- Datum: centre of a robot tool nose's front face, z forward.
- Job: holds a small photoelectric sensor beside the nose, guards it from knocks, and closes the nose's 31.5 mm front opening.
- Nose: front face 65 mm across, with two M3 threads at y = ±22. It widens to 71 mm behind the face.
- Tool flange: 75 mm across, from 15.5 mm behind the datum.
- Sensor: 11 x 16 x 18 mm and 8 g, with two M3 threads 9 mm apart in an 11 x 16 mm end. Its cable leaves from an 11 mm wide side.
- Room: the tool turns past a wrist housing that comes within 57.15 mm of its axis, so everything stays inside that radius.
- Indoors; handled roughly in transport.
- 250 a year.

Between the 37.5 mm radius of the tool flange and the passing wrist there are 19.6 mm, and the sensor with its guard must fit there. I stand the sensor with its 11 mm side radial, centred at x = 43.5, which leaves 0.5 mm to the flange.

One piece of 3 mm 5052-H32 does the rest, since this grade bends well. A 63 mm disc closes the nose and takes two countersunk M3 screws. A strip 26 mm wide carries the sensor and covers it by 5 mm on each side, then bends back with a 3 mm inner radius. The tab's inner face lies at x = 52, so the bend starts just where the sensor ends. The tab runs back 34 mm, well past the sensor's 18.

Its outer corners sweep √(55² + 13²) = 56.5 mm and clear the wrist by 0.6 mm. That is little, so a bent tab must be replaced. The tab's ends are rounded to 5 mm and it has three 4 mm holes. Tumbling takes the edges off before painting.

The model, in build123d:

```python
"""Sensor bracket. A face plate with a tab that is bent back to guard the sensor."""

from math import cos, radians, sin
from build123d import *

CLEARANCE = {2: 2.2, 2.5: 2.7, 3: 3.4, 4: 4.5, 6: 6.6, 8: 9}
TOOL_SPIGOT_D = 63
FACE_T = 3
FACE_SCREW_R = 22
TAB_W = 26
TAB_X = 52
TAB_H = 34
TAB_BEND_R = 3
SENSOR_X = 43.5
UP = (Align.CENTER, Align.CENTER, Align.MIN)
DOWN = (Align.CENTER, Align.CENTER, Align.MAX)


def polar(r, angle):
    return r * cos(radians(angle)), r * sin(radians(angle))


def circle_of(r, count, start=0):
    return [polar(r, start + 360 * k / count) for k in range(count)]


def drilled(d, depth):
    Cylinder(d / 2, depth, align=DOWN, mode=Mode.SUBTRACT)


def countersunk(d, depth):
    """For an ISO 10642 head."""
    drilled(CLEARANCE[d], depth)
    Cone(0, 1.12 * d, 1.12 * d, align=DOWN, mode=Mode.SUBTRACT)


FACE_SCREWS = circle_of(FACE_SCREW_R, 2, 90)


def make_face_plate():
    with BuildPart() as piece:
        Cylinder(TOOL_SPIGOT_D / 2, FACE_T, align=UP)
        with Locations(*[(*p, FACE_T) for p in FACE_SCREWS]):
            countersunk(3, FACE_T)
    return piece.part


SENSOR_SCREWS = [(SENSOR_X, -4.5), (SENSOR_X, 4.5)]
TAB_HOLE_D, TAB_HOLE_Z, TAB_CORNER = 4, (-13, -20.5, -28), 5

with BuildPart() as piece:
    with BuildSketch(Plane.XZ) as side:
        Polygon((0, 0), (TAB_X, 0), (TAB_X, -TAB_H), (TAB_X + FACE_T, -TAB_H), (TAB_X + FACE_T, FACE_T), (0, FACE_T), align=None)
        fillet(side.vertices().sort_by_distance((TAB_X + FACE_T, FACE_T, 0))[0], TAB_BEND_R + FACE_T)
        fillet(side.vertices().sort_by_distance((TAB_X, 0, 0))[0], TAB_BEND_R)
    extrude(amount=TAB_W / 2, both=True)
    fillet(piece.edges().filter_by(Axis.X).group_by(Axis.Z)[0], TAB_CORNER)
    add(make_face_plate())
    with Locations(*[(*p, FACE_T) for p in SENSOR_SCREWS]):
        drilled(CLEARANCE[3], FACE_T)
    with Locations(*[Pos(TAB_X + FACE_T, 0, z) * Rot(0, 90, 0) for z in TAB_HOLE_Z]):
        drilled(TAB_HOLE_D, FACE_T)

result = piece.part
```
